On each side of a pallet shuttle one sprocket must drive two wheels, one ahead and one behind, each by its own 06B-1 chain. The wheels have 16-tooth sprockets and must turn at the shaft's speed. The shaft is 20 mm, plain, with a 6 × 6 × 25 key. Measured from the sprocket's inner end, the chains run at 11 and 27 mm, and the key's middle is at 19; 38 mm of shaft are free. Up to 58 N m passes through, half to each chain. Nothing else on the shaft stops the sprocket from wandering. The drive needs 600 of them a year.

Equal speed fixes 16 teeth in both rows, 52.6 mm over the tips. Each chain then pulls 29 / 0.0244 = 1.2 kN at peak, well below the 8.9 kN at which it breaks, so plain C45 teeth will do.

I make both rows on one hub, 34 across and 38 long. One keyway then serves both, and the rows cannot shift against each other. The key bears with 5.8 kN on about 48 mm², or 122 MPa.

The rings of teeth leave 10.7 mm of bare hub between them. An M6 set screw goes there, at 19 mm, opposite the keyway, and fixes the sprocket on the plain shaft. The hub's 7 mm wall takes a 6 mm screw without it standing proud. The teeth are 5.3 wide with relieved sides, so that the chain finds its way on. The blank is turned, the teeth milled and the keyway broached; each end has a low boss, 25 across.

CAD program (build123d, mm):

```python
"""Twin drive sprocket."""

from collections import namedtuple
from itertools import groupby
from math import cos, pi, radians, sin
from build123d import *

UP = (0, 0, 1)
LEAD_IN = 0.5
PITCH = {3: 0.5, 4: 0.7, 5: 0.8, 6: 1, 8: 1.25, 10: 1.5, 12: 1.75, 16: 2}
CLEARANCE = {3: 3.4, 4: 4.5, 5: 5.5, 6: 6.6, 8: 9, 10: 11, 16: 17.5}
COUNTERSINK = {4: 8.96, 6: 13.44, 8: 17.92, 10: 22.4, 16: 33.6}
DRILL_POINT = 0.3
Key = namedtuple("Key", "width height shaft_depth hub_depth length")
LARGE_KEY, SMALL_KEY = Key(8, 7, 4, 3.3, 25), Key(6, 6, 3.5, 2.8, 25)
SPLINE_COUNT = 6
Chain = namedtuple("Chain", "pitch roller tooth inside outside plate strands relief")
C06B = Chain(9.525, 6.35, 5.3, 5.7, 13.5, 8.2, (0,), (1.2, 4.5))
Sprocket = namedtuple("Sprocket", "chain teeth bore hub length rows boss screw splines", defaults=(None,))
WHEEL_SPROCKET = Sprocket(C06B, 16, 25, 38, 38, (11,), 31, None)
TWIN_WHEEL_SPROCKET = WHEEL_SPROCKET._replace(rows=(11, 27))
TWIN_DRIVE_SPROCKET = TWIN_WHEEL_SPROCKET._replace(bore=20, hub=34, boss=25, screw=19)
BOSS_HEIGHT, SEATING_ANGLE = 1.5, 62
Drilling = namedtuple("Drilling", "kind size at way depth pitch", defaults=(None,))
STANDING = (Align.CENTER, Align.CENTER, Align.MIN)
CUT = Mode.SUBTRACT


def tap_drill(hole):
    """Core diameter, and the depth to which it is drilled."""
    if hole.kind == "dowel":
        return hole.size - 0.3, hole.depth + 0.5
    pitch = hole.pitch or PITCH[hole.size]
    return round((hole.size - pitch) * 10 + 0.01) / 10, hole.depth + (3 * pitch if hole.kind == "tap" else 0)


def slab(size, z0, z1, places=((0, 0),), radius=0, mode=Mode.ADD):
    with BuildSketch(Plane.XY.offset(z0), mode=Mode.PRIVATE) as section:
        with Locations(*places):
            RectangleRounded(*size, radius) if radius else Rectangle(*size)
    extrude(section.sketch, z1 - z0, dir=UP, mode=mode)


def turned(profile, mode=Mode.ADD):
    """Revolves the points (radius, z) about Z."""
    with BuildSketch(Plane.XZ, mode=Mode.PRIVATE) as section:
        Polygon(*profile, align=None)
    revolve(section.sketch, Axis.Z, mode=mode)


def drill(holes):
    for _, same in groupby(holes, key=lambda h: (h.kind, h.size, h.depth)):
        same = list(same)
        kind, size, depth = same[0].kind, same[0].size, same[0].depth
        mouths = [Plane(h.at, z_dir=h.way) for h in same]
        d = CLEARANCE[size] if kind in ("clear", "sunk") else size
        with Locations(*mouths):
            Cylinder(d / 2, depth, align=STANDING, mode=CUT)
            if kind == "sunk":
                Cone(COUNTERSINK[size] / 2, d / 2, (COUNTERSINK[size] - d) / 2, align=STANDING, mode=CUT)
        if kind in ("tap", "dowel"):
            core, deep = tap_drill(same[0])
            with Locations(*mouths):
                Cylinder(core / 2, deep, align=STANDING, mode=CUT)
            with Locations(*[m.offset(deep) for m in mouths]):
                Cone(core / 2, 0, DRILL_POINT * core, align=STANDING, mode=CUT)


def key_for(d):
    return LARGE_KEY if d > 22 else SMALL_KEY


def keyway(d, z0, z1):
    key = key_for(d)
    slab((d / 2 + key.hub_depth, key.width), z0, z1, [((d / 2 + key.hub_depth) / 2, 0)], mode=CUT)


def spline_section(splines, play):
    """The splines, with a gap on +X. A hub has play at their flanks and tips; a shaft has none."""
    with BuildSketch() as section:
        with PolarLocations(0, SPLINE_COUNT // 2, 180 / SPLINE_COUNT, 180):
            Rectangle(splines.outside + 4 * play, splines.width + play)
        if not play:
            Circle(splines.outside / 2, mode=Mode.INTERSECT)
    return section.sketch


SPLINE_PLAY = 0.1  # ISO 14, sliding: H11 on d10


def splined_bore(splines, length):
    extrude(spline_section(splines, SPLINE_PLAY), length, dir=UP, mode=CUT)


def pitch_radius(sprocket):
    return sprocket.chain.pitch / 2 / sin(pi / sprocket.teeth)


def tip_radius(sprocket):
    return round(pitch_radius(sprocket) + 0.3 * sprocket.chain.roller, 1)


def first_gap(sprocket):
    """Degrees from +X: a keyed sprocket has a tooth on its keyway, a splined one a gap there."""
    return 0 if sprocket.splines else 180 / sprocket.teeth


def tooth_gap(sprocket):
    """A gap about +X: flank's end, start of the roller's seat, root, end of the seat, flank's end."""
    r, seat, a = pitch_radius(sprocket), sprocket.chain.roller / 2 + 0.1, radians(SEATING_ANGLE)
    x, y, flank = r - seat * cos(a), seat * sin(a), 0.7 * sprocket.chain.roller
    far = (x + flank * sin(a), y + flank * cos(a))
    return [(far[0], -far[1]), (x, -y), (r - seat, 0), (x, y), far]


def tooth_faces(s):
    """From and to, along the hub, of each ring of teeth."""
    return [(z + strand - s.chain.tooth / 2, z + strand + s.chain.tooth / 2) for z in s.rows for strand in s.chain.strands]


def sprocket_rim(s):
    """The outside of the blank, as points (radius, z)."""
    hub, tip, (side, high) = s.hub / 2, tip_radius(s), s.chain.relief
    rings = [p for z0, z1 in tooth_faces(s) for p in ((hub, z0), (tip - high, z0), (tip, z0 + side), (tip, z1 - side), (tip - high, z1), (hub, z1))]
    if not s.boss:
        return [(hub, 0), *rings, (hub, s.length)]
    far = s.length - BOSS_HEIGHT
    return [(s.boss / 2, 0), (s.boss / 2, BOSS_HEIGHT), (hub, BOSS_HEIGHT), *rings, (hub, far), (s.boss / 2, far), (s.boss / 2, s.length)]


def sprocket_holes(s):
    return [Drilling("tap through", 6, (-s.hub / 2, 0, s.screw), (1, 0, 0), s.hub / 2)] if s.screw else []


s = TWIN_DRIVE_SPROCKET

r, gap = s.bore / 2, tooth_gap(s)
with BuildSketch() as one_gap:
    with BuildLine():
        ThreePointArc(*gap[1:4])
        Polyline(gap[3], gap[4], gap[0], gap[1])
    make_face()
with BuildPart() as wheel:
    turned([(r, LEAD_IN), (r + LEAD_IN, 0), *sprocket_rim(s), (r + LEAD_IN, s.length), (r, s.length - LEAD_IN)])
    with BuildSketch():
        with PolarLocations(0, s.teeth, first_gap(s)):
            add(one_gap.sketch)
    extrude(amount=s.length, dir=UP, mode=CUT)
    splined_bore(s.splines, s.length) if s.splines else keyway(s.bore, 0, s.length)
    drill(sprocket_holes(s))

result = wheel.part
```
